A 2 kW servo turns a robot's turret through this gear, which sits on its shaft in a grease-filled room and reverses all day at up to 3,500 rpm; 60 are needed a year. Below the motor's flange, the 22 mm shaft has its shoulder at 7 mm and its end, with an M6 thread, at 55 mm, and a 6 mm key that stands 13.5 mm over the axis. The mating gear has 74 teeth of module 2.5 between 28 and 52 mm below the flange, with its axis 120 mm away, the room around the shaft is 68 mm across, and the motor gives 9.5 N m, three times that in peaks.

Centre distance and module leave 2 x 120/2.5 - 74 = 22 teeth. The tip circle is 60 mm, so the pinion passes the 68 mm room with 4 mm to spare and comes out with its motor.

A peak of 28.5 N m on a 27.5 mm radius is 1.04 kN. Over the mating gear's 24 mm that gives about 52 MPa at the tooth root, so wear matters more than strength. I hob the gear from 42CrMo4, induction-harden it and grind the bore. The teeth are 31 mm wide and overlap the mate by 3 and 4 mm, so height errors don't cost contact.

A 40 mm hub reaches up to the shaft's shoulder and leaves 6 mm over the keyway. The lower face stands 1 mm beyond the shaft's end, so a washer and the M6 screw clamp the pinion and not the shaft.

CAD program (CadQuery, mm):

```python
"""J1 pinion."""

import math
import cadquery as cq

KEYS = {32: (10, 19), 22: (6, 13.5), 14: (5, 9)}  # DIN 6885 key (h9, in a JS9 keyway) by its shaft: width, and height over the axis
BACKLASH = 0.12
MODULE, TEETH = 2.5, 22
Z0, Z1, TOP = -56, -25, -7
BORE, HUB = 22, 40


def polar(radius, angle):
    return radius * math.cos(math.radians(angle)), radius * math.sin(math.radians(angle))


def half_tooth(module, teeth, radius, backlash=BACKLASH):
    """Half the angle that an involute tooth of 20 degrees takes at a radius."""
    pitch, pressure = module * teeth / 2, math.radians(20)
    roll = math.acos(min(pitch * math.cos(pressure) / radius, 1))
    return math.degrees((math.pi * module / 2 - backlash) / 2 / pitch + math.tan(pressure) - pressure - math.tan(roll) + roll)


def toothed(module, teeth, z0, z1):
    """A spur gear between z0 and z1, with a tooth on +X."""
    pitch, step = module * teeth / 2, 360 / teeth
    root, tip = pitch - 1.25 * module, pitch + module
    foot = pitch * math.cos(math.radians(20))

    def at(r, tooth, side):
        return polar(r, tooth * step + side * half_tooth(module, teeth, r))

    profile = cq.Workplane("XY", origin=(0, 0, z0)).moveTo(*at(root, 0, -1))
    for k in range(teeth):
        profile = (
            profile.lineTo(*at(foot, k, -1))
            .threePointArc(at(pitch, k, -1), at(tip, k, -1))
            .threePointArc(polar(tip, k * step), at(tip, k, 1))
            .threePointArc(at(pitch, k, 1), at(foot, k, 1))
            .lineTo(*at(root, k, 1))
            .threePointArc(polar(root, (k + 0.5) * step), at(root, k + 1, -1))
        )
    return profile.close().extrude(z1 - z0)


hub = (
    cq.Workplane("XY", origin=(0, 0, Z1))
    .circle(HUB / 2)
    .extrude(TOP - Z1)
    .faces(">Z")
    .chamfer(1)
)

piece = (
    toothed(MODULE, TEETH, Z0, Z1)
    .union(hub)
    .faces(">Z")
    .workplane(origin=(0, 0, 0))
    .hole(BORE)
    .faces(">Z")
    .edges(cq.selectors.RadiusNthSelector(0))
    .chamfer(0.5)
)

# Keyway
width, height = KEYS[BORE]
keyway = cq.Workplane("XY", origin=(0, 0, Z0)).box(height + 0.3, width, -Z0, centered=(False, True, False))

result = piece.cut(keyway)
```
